The frame of a hanging camera carrier is a tall rectangle of square tube, 40 x 40 mm with 2 mm walls. We need what joins each corner: four per frame, 48 a year.

Take the point where the two tube axes meet as datum. The upright stands on the crossbar's long face, 20 mm from the datum. The crossbar's end is cut at 45° through the datum, which leaves it open to the weather. The crossbar's long face is open under the upright, so that cables can pass from one tube to the other: the opening is 36 mm wide and runs from the cut end to 18 mm beyond the datum, where its corners have a 2.5 mm radius; up to five leads, none thicker than 7 mm, turn this corner.

The worst corner carries 150 N along the upright and 16 N m about the crossbar's axis, reversing as the carrier speeds up and brakes. The frame must come apart for repair, and nothing may stand out from the tubes.

A welded corner couldn't be taken apart, so this one is a plug for both tubes, milled from 6061. It is 35.8 mm wide in their 36 mm bores, and reaches 55 mm into the crossbar and 61 mm up the upright from the datum. In the upright it is only 32.8 mm across in the frame's plane, to stay clear of the end of the crossbar's opening.

The 3 mm radius at its inner corner has a 1 mm chamfer on both edges. With sharp edges it would foul the two corners of that opening by 0.4 mm, and the piece wouldn't go home; chamfered, it clears them by 0.3 mm.

Its sloping face fills the crossbar's cut end. Behind a 5 mm wall there, a way 22 mm wide lets the cables turn between two cheeks of 6.9 mm. That way is cut at 45°, with the piece on an angle plate.

Two M4 countersunk screws per tube enter each cheek, eight in all, and lie flush. In the upright the 16 N m becomes 16,000 / 38 = 420 N up one wall and down the other, so 210 N a screw; the 150 N adds 38. The cheeks have small countersinks, because the screw heads are deeper than the 2 mm tube wall.

The model, in FreeCAD:

```python
"""Corner piece. Closes the mitre and plugs both tubes; the cables turn the corner between its cheeks."""

import FreeCAD as App
import Part
from FreeCAD import Vector

BAR = 40
CORNER, CORNER_REACH, CORNER_SLOT, CORNER_WALL = 35.8, (55, 61), 22, 5
CORNER_SCREWS = [(-19, 0), (-47, 0)], [(0, 27), (0, 53)]  # in the crossbar and in the upright, from where their axes meet
X = Vector(1, 0, 0)
Y = Vector(0, 1, 0)
Z = Vector(0, 0, 1)


def at(point, s):
    """A place at point whose z lies along s * Y: out of the metal, for holes and screws."""
    return App.Placement(Vector(*point), App.Rotation(-X, Z * s, Y * s, "ZXY"))


def outline(*corners):
    """A prism across the corner's width from a polygon in XZ; a corner (x, z, r) is rounded."""
    points = [Vector(c[0], -half, c[1]) for c in corners]
    body = Part.Face(Part.makePolygon(points + points[:1])).extrude(Y * CORNER)
    rounded = [c for c in corners if len(c) == 3]
    edges = [e for e in body.Edges
             if any((e.CenterOfMass - Vector(x, 0, z)).Length < 0.01 for x, z, r in rounded)]
    return body.makeFillet(rounded[0][2], edges)


def drill(body, places, d, depth):
    tool = Part.makeCylinder(d / 2, depth, Vector(0, 0, -depth))
    for place in places:
        body = body.cut(tool.transformed(place.toMatrix()))
    return body


def sink(body, places, d, width):
    tool = Part.makeCone(d / 2, d / 2 + width, width, Vector(0, 0, -width))
    for place in places:
        body = body.cut(tool.transformed(place.toMatrix()))
    return body


def corner_screws(points):
    return [at((x, s * BAR / 2, z), s) for s in (1, -1) for x, z in points]


half, (along, up) = CORNER / 2, CORNER_REACH
corner = outline((-half, -half), (half, half), (half, up, 3), (-half + 3, up, 3), (-half + 3, half, 3), (-along, half, 3), (-along, -half, 3))

slot = Part.makeBox(200, CORNER_SLOT, 100, Vector(-100, -CORNER_SLOT / 2, CORNER_WALL))
slot.rotate(Vector(0, 0, 0), Y, -45)
corner = corner.cut(slot)

screws = corner_screws(CORNER_SCREWS[0] + CORNER_SCREWS[1])
corner = drill(corner, screws, 4, half)
corner = sink(corner, screws, 4, 2.6)
corner = sink(corner, [at((-half, s * half, half + 3), s) for s in (1, -1)], 4, 2)  # leaves a 1 mm chamfer on the inner corner's radius, to clear the corners of the crossbar's opening

result = corner.removeSplitter()
Part.show(result)
```
